Cranes handle a transformer's radiators and its oil conservator separately. This part is the point where the sling takes hold: one on each of five radiators, two on the conservator.

- On a radiator it stands on a flat, upright steel face 94 mm across, and the sling pulls upward, along that face.
- On the conservator it stands on top of a level steel drum 940 mm across, and the sling pulls away from the drum.
- Load: up to 4.5 kN on one eye.
- It takes a shackle pin of up to 25 mm.
- It reaches no more than 80 mm from its seat.
- It stays on outdoors for the transformer's life and must be easy to spot.
- 420 a year.

The sideways pull on the radiator governs. I keep the hole close to the seat, 38 mm out, and set the plate's width in line with the pull. At 64 mm wide and 12 thick the foot sees 4500 × 38 / 8192 = 21 MPa. The straight pull on the drum is milder: two 17 mm cheeks beside the hole carry 11 MPa. S235 is ample.

The hole is 30 mm, which passes a 25 mm pin with play. The eye ends 70 mm from its seat, with 17 mm of plate beyond the hole and corners of 30 mm radius, so slings find no sharp corner.

The foot is straight. It fits the flat face, and it also fits the drum when the plate stands along the drum's length. One cut outline therefore serves both places. It is welded on all round and painted red.

CAD program (CadQuery, mm):

```python
"""Lifting eye."""

import cadquery as cq

result = (
    cq.Workplane("XY")
    .box(70, 64, 12, centered=(False, True, False))
    .edges("|Z and >X")
    .fillet(30)
    .faces(">Z")
    .workplane(origin=(38, 0, 12))
    .hole(30)
)
```
